- Ends a robot's upper arm and fixes it to a joint's port.
- Datum: the port's face; heights run along the arm.
- Port: Ø116, with a Ø32 bore 3 deep, a Ø4 dowel hole at radius 31, and sixteen M4 threads crossing the face evenly spaced on Ø90. They lean out 40° in eight parallel pairs, and the dowel hole lies midway between two pairs.
- Arm: a tube Ø90 outside with a Ø82 seat 31 deep, starting at 9 mm. Eight Ø4.2 holes pierce its wall 7 mm from its end, one of them in line with the dowel hole.
- A soft collar, 26 mm high, covers the joint. It is Ø110.2 inside up to 10 mm, and narrows to the tube above.
- Wires with a plug pass the middle through at least Ø22.
- Load: 157 N m twisting, 280 N m bending from a sideways shove at the tool.
- 1,200 a year.

The piece is a disc with a spigot, so it is turned from 6061 in two chuckings, then drilled.

The disc is Ø110. Its rim is 4.5 mm thick, and behind that a cone rises to 9 mm, within 7° of square to the leaning screws. All sixteen M4 heads bear on flat seats sunk 1 mm into it and stay outside the tube, where a straight key reaches them. Their friction holds 16 × 3.9 kN × cos 40° × 0.15 × 45 mm = 323 N m, twice the twist. Bending adds 4 × 280 / (16 × 0.09 m) / cos 40° = 1.0 kN to a screw.

The spigot is Ø81.9 and 30 mm long, which leaves a 0.05 mm gap for adhesive. Eight radial M4 threads back up the bond. Alone they would share 157 N m / 41 mm = 3.8 kN, or about 480 N each.

The spigot is hollowed to Ø70 and keeps a 6 mm wall, enough thread for those screws. A Ø24 hole passes the plug. A Ø32 pilot and a dowel centre and clock the arm.

CAD program (CadQuery, mm):

```python
"""Arm flange."""

import math
import cadquery as cq

PILOT_PLAY = 0.03
LEAD_IN = 0.5
PIN_ROOM = 0.5
PILOT_L = 2.5
REAM_STOCK = 0.2
REAM_RUN_OUT = 0.6
CLEAR = {2: 2.4, 2.5: 2.9, 3: 3.4, 4: 4.5, 5: 5.5, 6: 6.6, 8: 9}
COUNTERBORE = {2: 4.2, 3: 6.2, 4: 7.8, 5: 9.5, 6: 11, 8: 14}
PORT_SLANT, PORT_DIVISIONS, SEAT_DEPTH = 40, 8, 1  # the port screws lean outward, so that a straight driver reaches their heads

PILOT_D = 32
PORT_PCD, PORT_N, PORT_M, PORT_GRIP = 90, 16, 4, 7
DOWEL_D, DOWEL_L, DOWEL_R = 4, 8, 31
RIM_T = 4.5

ARM_SEAT = 82
ARM_SPIGOT_L = 30
ARM_FLANGE_D = 110
ARM_FLANGE_T = 9
ARM_RADIAL_Z, ARM_RADIAL_ANGLES = 7, range(0, 360, 45)
ARM_RADIAL_D, ARM_RADIAL_L = 4, 7
SPIGOT_GAP = 0.1


def polar(r, angle):
    return r * math.cos(math.radians(angle)), r * math.sin(math.radians(angle))


def chamfered(corners):
    """The points of a closed outline; a third number at a corner is its chamfer."""
    points = []
    for k, corner in enumerate(corners):
        if len(corner) == 2:
            points.append(tuple(corner))
            continue
        for other in (corners[k - 1], corners[(k + 1) % len(corners)]):
            share = corner[2] / math.dist(corner[:2], other[:2])
            points.append(tuple(a + (b - a) * share for a, b in zip(corner[:2], other[:2])))
    return points


def port_holes():
    """Head seats and clearance holes of one division. In a large joint they stand in parallel pairs."""
    x, y = polar(PORT_PCD / 2, 180 / PORT_N)
    lean_x, lean_z = polar(1, 90 - PORT_SLANT)
    face = cq.Workplane(cq.Plane(origin=(x, 0, 0), xDir=(lean_z, 0, -lean_x), normal=(lean_x, 0, lean_z)))
    spots = [(0, -y), (0, y)]
    seats = face.workplane(offset=PORT_GRIP).pushPoints(spots).circle(COUNTERBORE[PORT_M] / 2).extrude(PORT_M)
    holes = face.workplane(offset=-PORT_M / 2).pushPoints(spots).circle(CLEAR[PORT_M] / 2).extrude(PORT_GRIP + PORT_M / 2)
    return seats.union(holes)


def seat_cone_r(height):
    """A flange's back is a cone, nearly square to the port screws."""
    out, up = polar(PORT_GRIP + SEAT_DEPTH, 90 - PORT_SLANT)
    return round(PORT_PCD / 2 + out + (up - height) / math.tan(math.radians(PORT_SLANT)), 1)


ARM_CUP = 70
ARM_FLOOR = 7
ARM_HOLE = 24


def arm_flange_outline():
    pilot, spigot, top = (PILOT_D - PILOT_PLAY) / 2, (ARM_SEAT - SPIGOT_GAP) / 2, ARM_FLANGE_T + ARM_SPIGOT_L
    return [(ARM_HOLE / 2, -PILOT_L, 1), (pilot, -PILOT_L, LEAD_IN), (pilot, 0), (ARM_FLANGE_D / 2, 0, LEAD_IN), (ARM_FLANGE_D / 2, RIM_T, LEAD_IN),
            (seat_cone_r(RIM_T), RIM_T), (seat_cone_r(ARM_FLANGE_T), ARM_FLANGE_T), (spigot, ARM_FLANGE_T), (spigot, top, 1),
            (ARM_CUP / 2, top, 1), (ARM_CUP / 2, ARM_FLOOR), (ARM_HOLE / 2, ARM_FLOOR, 1)]


part = cq.Workplane("XZ").polyline(chamfered(arm_flange_outline())).close().revolve(360, (0, 0, 0), (0, 1, 0))

# reamed dowel hole
dowel = cq.Workplane("XY", origin=(-DOWEL_R, 0, 0))
dowel_depth = DOWEL_L / 2 + PIN_ROOM
part = part.cut(dowel.circle((DOWEL_D - REAM_STOCK) / 2).extrude(dowel_depth + REAM_RUN_OUT))
part = part.cut(dowel.circle(DOWEL_D / 2).extrude(dowel_depth))

# radial tapped holes in the spigot
radial = (
    cq.Workplane("YZ", origin=(ARM_SEAT / 2 - ARM_RADIAL_L, 0, ARM_FLANGE_T + ARM_RADIAL_Z))
    .circle(ARM_RADIAL_D / 2)
    .extrude(ARM_RADIAL_L)
)
for angle in ARM_RADIAL_ANGLES:
    part = part.cut(radial.rotate((0, 0, 0), (0, 0, 1), angle))

# port screws
ports = port_holes()
for k in range(PORT_DIVISIONS):
    part = part.cut(ports.rotate((0, 0, 0), (0, 0, 1), (k + 0.5) * 360 / PORT_DIVISIONS))

result = part
```
